Leads pass through the middle of a robot's roll reducer. This tube keeps them apart from the grease and from a fast-turning hollow shaft. Datum: the front face of the adapter that carries the tube; distances run back from it in mm.

- Adapter: bore 60, 32 deep, four M6 threads on an 80 circle. This joint must hold grease.
- Hollow shaft: bore 62, up to 1,320 rpm round the tube.
- Rotary shaft seal 60 × 80 × 8 at 225 to 233, pushed on from the far end. The tube turns in it by ±200 degrees at 165 degrees a second.
- A plastic liner 51.9 across enters the far end and is held by a barb 0.5 high, 24 in.
- Four leads, with plugs 28 across that pass one at a time.
- Grease outside, three-shift work, 600 a year.

The seal and the adapter set the outside at 60 mm, which leaves 1 mm to the spinning shaft. The liner sets the bore at 52 mm. A 4 mm wall remains, and it carries no load but its own.

The tube is turned from C45 hollow bar. The lip would wear a groove in soft steel, so the track under it is induction-hardened and ground. The tube is 239 mm long: past the seal a cone 5.5 mm long and 2 mm deep opens the lip without cutting it.

A flange 96 mm across and 6 mm thick takes the four screws. Grease is held back by an O-ring in a groove 12 mm behind the flange, inside the adapter's bore. It is 1.5 mm deep and leaves 2.5 mm of wall. In the far end a groove 0.6 mm deep catches the liner's barb, so the liner snaps in and needs no screws.

CAD program (CadQuery, mm):

```python
"""Cable tube 4."""

import cadquery as cq

CLEAR = {3: 3.4, 4: 4.5, 5: 5.5, 6: 6.6, 8: 9, 10: 11, 12: 13.5, 16: 18}  # ISO 273, medium; M16 takes the whole-number drill
LEAD = 0.8  # lead-in of every seat and spigot
SEAL4 = (60, 80, 8)
SEAL_LEAD = {75: (2.3, 6), 60: (2, 5.5), 30: (1.4, 4)}  # DIN 3760: depth and length of the cone on a shaft's end that opens the lip
TUBE4_RING = (57, 2)
TUBE_RING_AT = 12
GLAND = {1.5: (2, 1.15), 2: (2.65, 1.5), 3: (4.15, 2.3)}  # width and depth of a cord's groove, for a squeeze of 23 to 25%
TUBE4 = (SEAL4[0], 52, 96, 6, 239)
TUBE4_SCREWS = (80, 4, 6)
BARB_AT = 24
BARB_GROOVE = (4.15, 0.6)


def tube_profile(tube):
    outside, bore, flange, thick, length = tube
    r, b, (taper, cone) = outside / 2 - 0.02, bore / 2, SEAL_LEAD[outside]
    return [(b + 2, -thick), (flange / 2, -thick), (flange / 2, 0), (r, 0), (r, length - cone), (r - taper, length), (b + LEAD, length), (b, length - LEAD), (b, 2 - thick)]


def tube_grooves(tube, o_ring):
    """The O-ring's groove outside, and the one inside that takes the wear sleeve's barb."""
    outside, bore, _, _, length = tube
    width, depth = GLAND[o_ring[1]]
    ring_groove = (
        cq.Workplane("XY", origin=(0, 0, TUBE_RING_AT - width / 2))
        .circle(outside / 2)
        .circle(outside / 2 - depth)
        .extrude(width)
    )
    barb_groove = (
        cq.Workplane("XY", origin=(0, 0, length - BARB_AT - BARB_GROOVE[0]))
        .circle(bore / 2 + BARB_GROOVE[1])
        .circle(bore / 2)
        .extrude(BARB_GROOVE[0])
    )
    return ring_groove, barb_groove


def flange_screws(tube, screws):
    thick = tube[3]
    d, count, size = screws
    return (
        cq.Workplane("XY", origin=(0, 0, -thick))
        .polarArray(d / 2, 45, 360, count)
        .circle(CLEAR[size] / 2)
        .extrude(thick + 1)
    )


tube = TUBE4
screws = TUBE4_SCREWS
o_ring = TUBE4_RING

piece = cq.Workplane("XZ").polyline(tube_profile(tube)).close().revolve(360, (0, 0), (0, 1))
for groove in tube_grooves(tube, o_ring):
    piece = piece.cut(groove)

result = piece.cut(flange_screws(tube, screws))
```
